M6 bolts pass straight across the thin aluminium tubes of a drone's landing frame, 32 mm in outside diameter with a 1.5 mm wall, and clamp flat plates against both sides; at eight of the bolts in each aircraft one of the two plates is only a plain M6 washer, 12 mm across. Tightened to 5 kN, they would flatten the tube. Something has to carry that squeeze inside it. The holes in the tubes can be drilled to suit, but should stay small. It sees rain and vibration, and there are twenty in each aircraft, 6,000 a year.

The squeeze should run from plate to plate, or from plate to washer, without touching the tube's wall, which calls for a sleeve round the bolt exactly as long as the tube is wide: 32 mm.

A 6.4 mm bore clears the M6 bolt. With a 1.3 mm wall the outside is 9 mm, so the tube loses only a 9.1 mm hole. The section is 31 mm², and 5 kN puts 159 MPa in it, below the 240 or so at which 6061-T6 yields. The same alloy as the tube also avoids a corrosion couple between the two.

At 6,000 a year it must cost almost nothing. It is sawn from drawn tube and tumbled to take off the burrs, with no turning and no coating.

The part in CadQuery (millimetres):

```python
"""Crush sleeve."""

import cadquery as cq

LEG_D = 32
CRUSH_D = 9
CRUSH_WALL = 1.3
d = CRUSH_D
wall = CRUSH_WALL
length = LEG_D

result = cq.Workplane("YZ").circle(d / 2).circle(d / 2 - wall).extrude(length)
```
